Three joints of the animatronic crocodile (neck, head and tail) turn on 25 mm shafts. This part is the body of the moving hub between each joint's two bearings. Levers and frame tubes are welded to its sides.

Work from the hub's middle, along the shaft. A steel bush is welded into each end. Its collar is 38 mm across and seats 60 mm from the middle. Its spigot is 33.4 mm in diameter and goes 10 mm in. The tubes that join it are 40 mm square at the neck and tail and 30 mm square at the head, and the levers are flat plates. Both need flat faces to sit on.

The worst load is at the tail: about 500 N m of bending, brought in at the middle and carried out to both ends. We build 60 of these a year.

Flat faces for levers and tubes point to square tube rather than round. I take 40 × 3 in S355, sawn square to 120 mm, the distance between the two collar seats.

The 3 mm wall leaves a 34 mm bore. At that size the 33.4 mm spigot has 0.3 mm a side, enough to line both bushes up on a dummy shaft before welding. But welded tube has a seam bead inside, and its tolerances, 0.5 mm on the side and 10% on the wall, can bring the bore down to 32.9 mm. So the seam is ground flush for 12 mm in from each end, and the faces there are eased until a bush drops in. The 38 mm collar stands 1 mm inside the tube's sides, which leaves a step for the weld.

A 40 mm hub also matches the tubes at the neck and tail, whose ends meet it face to face.

The 500 N m splits toward both ends, 250 N m each way. On this section that is about 54 MPa. Beyond sawing and that grinding, no machining is needed on the tube, because the bushes carry the accurate bores.

The model, in CadQuery:

```python
"""Big hub. z runs along the shaft from one sawn end, so the hub's middle is at z = 60."""

import cadquery as cq

HEAVY_40 = (40, 3)
hub, collar = 140, 10
name = "Big hub"

(size, wall), long = HEAVY_40, hub - 2 * collar

bore = (
    cq.Workplane("XY")
    .rect(size - 2 * wall, size - 2 * wall)
    .extrude(long)
    .edges("|Z")
    .fillet(wall)
)
tube = (
    cq.Workplane("XY")
    .rect(size, size)
    .extrude(long)
    .edges("|Z")
    .fillet(2 * wall)
    .cut(bore)
)

result = tube
```
